Six identical pivots per toy, so 1.2 million a year, for the links that raise and lower its body.

Each pivot holds a moulded link, 3.0 mm thick with a 4.0 mm bore, against the flat face of an ABS boss. The boss has a 3.0 mm hole right through it, 4.2 mm long at four of the pivots and 4.7 mm at the other two, where a moving rod passes just behind. These two holes are drafted, from 3.05 mm at the mouth to 2.95 mm at the far end. The link swings 40° and back every 6 to 7.5 s and must never be clamped, however hard the pivot is driven in. A moving cover passes 5.2 mm out from the boss's face, so nothing may reach that far.

The links normally carry a body of some 230 g. The worst case is a child who pulls the toy apart with 70 N, all of it through one link and square to the pivot. Indoor use. At the four shorter holes there is no access for a tool from behind.

Clamping is the risk here, so the pin sets its own depth. A shoulder 3.8 mm across and 3.6 mm long stops on the boss and leaves the 3.0 mm link 0.6 mm of end float. The shoulder is also the bearing, with 0.2 mm of play in the 4.0 mm bore.

Beyond it, a shank knurled to 3.03 mm reaches 4.4 mm in, with a tapered tip to start it. That uses the whole of the shorter holes and stays 0.3 mm inside the longer ones, clear of the rod. The longer ones start 0.02 mm wider than the shank, so there it grips only from 1 mm in. The head is 5.8 mm across and 0.9 mm high. It ends 4.5 mm from the boss, inside the 5.2 mm allowed.

With 70 N at the middle of the link, 2.1 mm out when it lies against the head, the shank sees 70 × 2.1 / 2.65 mm³ = 55 MPa. In the longer holes, where the grip starts 1 mm further in, it sees up to 70 × 3.1 / 2.65 mm³ = 82 MPa, still little for steel. The grip in the ABS is the part to test.

At over a million a year the pin is cold headed from C10C wire, head and shoulder in two blows, and the knurl is rolled on, with no turning.

The part in OpenSCAD (millimetres):

```openscad
// Link pin.

$fn = 96;

LEAD = 0.4;  // length of the tip's taper
GAP = 0.3;  // end float on each side of the link
PIN = 3;
PIN_SHOULDER = 3.8;
PIN_HEAD = 5.8;
PIN_HEAD_H = 0.9;
PIN_GRIP = 0.03;  // the interference of its knurled shank in ABS; the shank is drawn plain, at its size over the knurl
PIN_TIP = 0.25;
LINK_T = 3;
LINK_PIN_L = 8;
LINK_SHOULDER = LINK_T + 2 * GAP;

// Its head bears on z = 0. A shoulder of that length stops it on its boss.
module headed_pin(d, length, head, shoulder) {
    r = (d + PIN_GRIP) / 2;
    rotate_extrude()
        polygon([
            [0, -length],
            [r - PIN_TIP, -length],
            [r, LEAD - length],
            [r, -shoulder],
            [PIN_SHOULDER / 2, -shoulder],
            [PIN_SHOULDER / 2, 0],
            [head / 2, 0],
            [head / 2, PIN_HEAD_H - 0.3],
            [head / 2 - 0.3, PIN_HEAD_H],
            [0, PIN_HEAD_H]
        ]);
}

headed_pin(PIN, LINK_PIN_L, PIN_HEAD, LINK_SHOULDER);
```
